This cross member joins the two caster sockets of a stand-on mower to its frame. Take its centre as datum, x sideways. The sockets are upright steel tubes of 65 mm diameter with axes at x = ±420 mm, reaching from 33 mm below the datum to 67 mm above. Two steel frame rails, 40 mm wide and 60 mm high, arrive from behind at x = ±245 mm, centred on the datum's height, and end 20 mm behind the line of the socket axes. At worst one caster carries the whole front, 2 kN upward, and its wheel trails 65 mm behind the socket axis. The mower works in wet grass and is washed down. 3,000 are needed a year.

The load bends the beam outside the rails and, because the wheel trails, also twists it. A closed section suits both, so I use S355 box of 60 × 40 × 4 mm, the same height as the rails. From socket axis to rail face is 155 mm; 2 kN there gives 310 N·m and about 30 MPa. The rest is reserve for kerb strikes.

The beam is sawn to 786 mm, and each end is milled to a saddle of 32.6 mm radius. That leaves 0.1 mm round the socket, a close fit for welding. Only the outermost 1.7 mm of the side walls stays flat from the saw; there the gap opens to 1.1 mm, which the weld fills. The rails butt against the flat rear face.

Once the sockets are welded on, the box is closed. A 6 mm hole in the middle of the lower wall lets hot air out during welding and powder coating, and lets water drain afterwards.

The part in CadQuery (millimetres):

```python
"""Front beam."""

import cadquery as cq

RAIL_W, RAIL_H, RAIL_WALL = 40, 60, 4
CASTER_X = 420
SOCKET_D = 65
BEAM_L, COPE_R, VENT_D = 2 * CASTER_X - 54, SOCKET_D / 2 + 0.1, 6


def rounded_bar(width, height, radius):
    return cq.Workplane("XY").box(BEAM_L, width, height).edges("|X").fillet(radius)


def box_section():
    outer = rounded_bar(RAIL_W, RAIL_H, 2 * RAIL_WALL)
    inner = rounded_bar(RAIL_W - 2 * RAIL_WALL, RAIL_H - 2 * RAIL_WALL, RAIL_WALL)
    return outer.cut(inner)


copes = (
    cq.Workplane("XY")
    .rarray(2 * CASTER_X, 1, 2, 1)
    .circle(COPE_R)
    .extrude(RAIL_H / 2, both=True)
)
vent = cq.Workplane("XY").circle(VENT_D / 2).extrude(-RAIL_H)

result = box_section().cut(copes).cut(vent)
```
